So that the filler cap of a spraying drone's tank isn't lost in the field, this part ties it to the filler neck. With the origin on the cap's axis at the neck's foot, z up, the cap is 150 mm across and its top lies at z = 48.5; there a 6.6 mm spigot stands 2.3 mm high under a washer, and the cap must turn freely while the tie stands still. The other end swings on a 6 mm cross pin at y = -72, z = 6, between lugs 20 mm apart. Unscrewing lifts the cap 18.5 mm before it comes clear. Sun, spray and daily use; 600 a year.

The tie has to follow the cap up its thread and then let it swing aside, so I want stretch as well as bending. EPDM gives both and stands sun and chemicals.

It is a strap 19.4 mm wide and 2 mm thick, moulded in its resting shape: up beside the cap with about 2 mm of clearance, over the rim in an 11 mm bend, and down onto the spigot. When the cap has risen 18.5 mm the strap is drawn straight and stretched by about a tenth. With a stiffness of about 4 MPa that takes 0.1 × 4 × 39 mm² = 16 N, which a hand manages.

The 7 mm hole is loose on the spigot, and the strap is 0.3 mm thinner than the room under the washer, so the cap turns in it. The eye at the other end has a 6.2 mm bore, and the strap clears each lug by 0.3 mm. A side pin in the mould forms the spigot's hole.

CAD program (CadQuery, mm):

```python
"""Tether."""

import cadquery as cq

FILLER_CAP_D = 150
FILLER_CAP_Z = (16, 47)
TETHER_W, TETHER_PIN = 20, (-72, 6)

CAP_BOSS_TOP = FILLER_CAP_Z[1] + 1.5
CAP_PIVOT_D = 6.6

y, z = TETHER_PIN
out, top = -FILLER_CAP_D / 2 - 3, CAP_BOSS_TOP + 1
width = TETHER_W - 0.6
line_width, radius = 2, 11
path = [
    cq.Vector(*p)
    for p in ((y - 4, z), (out, z + 8), (out, top + 5), (-40, top + 5), (-16, top), (8, top))
]


def side(d):
    """The corners of the path, moved to its left by d."""
    ways = [(b - a).normalized() for a, b in zip(path, path[1:])]
    normals = [cq.Vector(-w.y, w.x) for w in ways]
    pairs = zip(path, normals[:1] + normals, normals + normals[-1:])
    return [p + (m + n) * (d / (1 + m.dot(n))) for p, m, n in pairs]


def round_corners(body, points, r):
    """Fillet the edges across the strap that pass through the points."""
    edges = [
        body.edges("|X").edges(cq.selectors.NearestToPointSelector((0, p.x, p.y))).val()
        for p in points
    ]
    return body.newObject(edges).fillet(r)


left, right = side(line_width / 2), side(-line_width / 2)
plane = cq.Workplane("YZ", origin=(-width / 2, 0, 0))

# The strap bends right at its first three corners and left at the last
tether = plane.polyline([(p.x, p.y) for p in left + right[::-1]]).close().extrude(width)
tether = round_corners(tether, left[1:4] + right[4:5], radius + line_width / 2)
tether = round_corners(tether, right[1:4] + left[4:5], radius - line_width / 2)

tether = (
    tether
    .union(plane.center(y, z).circle(4.9).extrude(width))
    .cut(plane.center(y, z).circle(3.1).extrude(width))
    .cut(cq.Workplane("XY", origin=(0, 0, top - 2)).circle((CAP_PIVOT_D + 0.4) / 2).extrude(4))
)

result = tether
```
